Draughts and fingers must be kept off a force sensor whose 28 × 224 mm frame starts 8 mm ahead of its vertical rod axis and alone may touch the tester's seat. The roof rests on supports 32.8 mm above the seat. Through it, measured behind the axis, pass a 5.98 mm guard tube at 0, adjustable by 0.5 mm, with a 10 mm ring on top; an M3 earth screw at 48; a grommet for a 6.5 mm hole at 56; a 1.6 mm screwdriver at 61, 3.5 mm to the right seen from the front; and two countersunk M3 screws with 6 mm heads at 132, 9.5 mm each side. An M2.5 screw, which shifts with the guard, enters the front at 29 mm height, and two adjusting tools enter the right side: at the axis, 15 mm high, and 88 mm behind it, 22.5 mm high. Limits are 255 × 36 × 42 mm, for 200 a year.

A five-sided box in this quantity does not repay a mould or deep drawing tools, so it is laser-cut and folded from 1.2 mm 5052-H32. This alloy takes a bend radius of one thickness without cracking.

Outside it measures 228 × 32 × 33.5 mm, leaving 0.8 mm around the frame. The edge stops 0.5 mm above the seat, so the frame alone touches. The end flanges lap the long sides with 0.2 mm gaps, and the corners need no welding.

The guard's hole is 7.5 mm: it allows the 0.5 mm shift, and the 10 mm ring still covers it. The countersinks are 6.5 mm wide over 4.9 mm holes, because the sheet is thinner than the screw heads. Side holes of 4 mm admit the adjusting tools, and a 2.2 mm roof hole the small screwdriver. The front screw's hole is 4 mm, which leaves the screw 0.75 mm each way; 3.4 mm, as for the earth screw, would leave 0.45 mm, 0.05 mm less than the guard's shift. This hole and the two countersunk ones lie within 2 mm of a bend and would be drawn out of round if cut in the flat, so they are drilled after folding. One long edge has two notches, 4 × 2 mm.

The model, in CadQuery:

```python
"""Cover.

x runs to the right seen from the front, y back from the cover's front face, z up from the seat.
The rod axis, from which the brief measures, stands at y = 10.
"""

import cadquery as cq

WIDTH, LENGTH, HEIGHT = 32, 228, 34
SHEET, BEND_R, CORNER_GAP = 1.2, 1.2, 0.2
FOLD = SHEET + BEND_R
ROOF = HEIGHT - SHEET
SKIRT_Z = 0.5  # the cover ends short of the mounting face, so that only the frame seats on the tester
ROD_Y, EARTH_Y, LEAD_Y, POST_Y = 10, 58, 66, 142
SCREW_X, FRONT_SCREW_Z = 9.5, 29
FRONT_HOLE = 4  # the M2.5 front screw shifts 0.5 each way with the guard
TRIM_AT, TRIM_HOLE = (3.5, 71), 2.2  # a 1.6 screwdriver reaches the zero trimmer under this hole
TUBE_HOLE, LEAD_HOLE = 7.5, 6.5  # under the root ring and the grommet
KEY_Z, SPAN_AT, SIDE_HOLE = 15, (98, 22.5), 4  # in the right side, for the tool screw's key and the span trimmer
SINK_D, SINK_HOLE = 6.5, 4.9  # for the 6 mm head of JIS B 1111, M3
NOTCH_YS, NOTCH_W, NOTCH_H = (56, 204), 4, 2
M3_CLEAR = 3.4
ROOF_HOLES = [((0, ROD_Y), TUBE_HOLE), ((0, EARTH_Y), M3_CLEAR), ((0, LEAD_Y), LEAD_HOLE), (TRIM_AT, TRIM_HOLE)]
SIDE_HOLES = [(ROD_Y, KEY_Z), SPAN_AT]
UP = (True, True, False)


def channel(width, length):
    """A sheet bent down along its two edges parallel to Y, open below."""
    room = (
        cq.Workplane()
        .box(width - 2 * SHEET, length, ROOF - SKIRT_Z, centered=UP)
        .edges("|Y and >Z")
        .fillet(BEND_R)
    )
    return (
        cq.Workplane()
        .box(width, length, HEIGHT - SKIRT_Z, centered=UP)
        .edges("|Y and >Z")
        .fillet(FOLD)
        .cut(room)
    )


skirt = cq.Workplane(origin=(0, 0, SKIRT_Z))
skirt_height = HEIGHT - FOLD - SKIRT_Z

# Roof and long sides
cover = channel(WIDTH, LENGTH - 2 * FOLD).translate((0, LENGTH / 2, SKIRT_Z))
sides = skirt.pushPoints([(s * (WIDTH - SHEET) / 2, LENGTH / 2) for s in (-1, 1)]).box(
    SHEET, LENGTH - 2 * (SHEET + CORNER_GAP), skirt_height, centered=UP
)
cover = cover.union(sides)

# End flanges, which lap the sides
bends = (
    channel(LENGTH, WIDTH - 2 * FOLD)
    .rotate((0, 0, 0), (0, 0, 1), 90)
    .translate((0, LENGTH / 2, SKIRT_Z))
)
flanges = skirt.pushPoints([(0, SHEET / 2), (0, LENGTH - SHEET / 2)]).box(
    WIDTH, SHEET, skirt_height, centered=UP
)
cover = cover.union(bends).union(flanges)

# Holes in the roof
roof = cq.Workplane(origin=(0, 0, HEIGHT))
for at, d in ROOF_HOLES:
    cover = cover.cut(roof.center(*at).circle(d / 2).extrude(-SHEET))
cover = (
    cover.copyWorkplane(roof)
    .pushPoints([(x, POST_Y) for x in (-SCREW_X, SCREW_X)])
    .cskHole(SINK_HOLE, SINK_D, 90, depth=SHEET)
)

cover = cover.cut(cq.Workplane("XZ").center(0, FRONT_SCREW_Z).circle(FRONT_HOLE / 2).extrude(-SHEET))
cover = cover.cut(
    cq.Workplane("YZ", origin=(WIDTH / 2, 0, 0))
    .pushPoints(SIDE_HOLES)
    .circle(SIDE_HOLE / 2)
    .extrude(-SHEET)
)

# Notches in one long edge
cover = cover.cut(
    skirt.pushPoints([((SHEET - WIDTH) / 2, y) for y in NOTCH_YS]).box(SHEET, NOTCH_W, NOTCH_H, centered=UP)
)

result = cover
```
